Please design a carrying handle for the smaller unit of a pipe scanner. The unit weighs 17.4 kg and is lifted on to and off the pipe by a gloved hand, in rain and mud.

The handle joins an upright stainless plate, 148 mm wide, 34 mm high and 6 mm thick, on the end of the unit. The joint is a 14.2 mm hole through the plate, 58 mm to one side of the plate's middle and 3 mm below it; the plate's back lies flat on the unit, so the rod must end short of it. The other side of the plate is taken by a cable hook, 60 mm from the middle, which reaches 54 mm out from the plate. The grip should lie level and run across in front of the plate. The end seal on the pipe's insulation passes 97 mm below the joint. Twenty a year.

With only one place to join the plate, the handle is a single rod that starts there, runs out 125 mm, crosses 150 mm in front of the plate and turns back 46 mm. Its far end stays free. About 112 mm is open between plate and grip. A hand in a thick work glove needs about 130 mm between the legs, and the crossing gives it 136 mm, with 104 mm of straight grip. A crossing of 116 mm, no wider than the way from the joint to the cable hook, leaves only 102 mm between the legs and 70 mm of straight grip, so the outer fingers ride up on the bends. The wider crossing brings the outer fingers in front of the cable hook, where a gloved hand needs about 50 mm behind the grip. A rod that runs out 109 mm leaves only 43 mm there; at 125 mm it leaves 59 mm.

The rod is 14 mm bright 304, which welds to the stainless plate and needs no paint. Lifting 17.4 kg by the middle of the grip bends the rod at the weld with 171 N × 0.120 m = 20.5 N m, or 76 MPa, and twists it with 13 N m, 24 MPa more in shear. 304 yields at about 200 MPa, which leaves room for a jerk.

All bends have the same 16 mm inner radius, so one bending tool makes them.

The model, in FreeCAD:

```python
"""Handle. The origin is the rod's start in the plate's hole, 5.5 behind the plate's front; x points out from the plate, y across toward the hook's side, z up."""

import math

import FreeCAD as App
import Part
from FreeCAD import Vector

HANDLE_D = 14
HANDLE_BEND = 16
HANDLE_CROSS = 150  # leaves 136 between the legs for a thick glove
HANDLE_OUT = 125  # leaves 59 between the cable hook and the grip
HANDLE_RETURN = 46


def bent_rod(*points):
    """A rod that starts at the origin along X."""
    radius = HANDLE_BEND + HANDLE_D / 2
    corners = [Vector(0, 0, 0)] + [Vector(x, y, 0) for x, y in points]
    edges = []
    start = corners[0]
    for before, corner, after in zip(corners, corners[1:], corners[2:]):
        back = (before - corner).normalize()
        ahead = (after - corner).normalize()
        half = back.getAngle(ahead) / 2
        setback = radius / math.tan(half)
        arc_start = corner + back * setback
        arc_middle = corner + (back + ahead).normalize() * (radius / math.sin(half) - radius)
        arc_end = corner + ahead * setback
        edges.append(Part.LineSegment(start, arc_start).toShape())
        edges.append(Part.Arc(arc_start, arc_middle, arc_end).toShape())
        start = arc_end
    edges.append(Part.LineSegment(start, corners[-1]).toShape())
    path = Part.Wire(edges)
    profile = Part.Wire([Part.makeCircle(HANDLE_D / 2, Vector(0, 0, 0), Vector(1, 0, 0))])
    return path.makePipeShell([profile], True, False)


result = bent_rod((HANDLE_OUT, 0), (HANDLE_OUT, HANDLE_CROSS), (HANDLE_OUT - HANDLE_RETURN, HANDLE_CROSS))
Part.show(result)
```
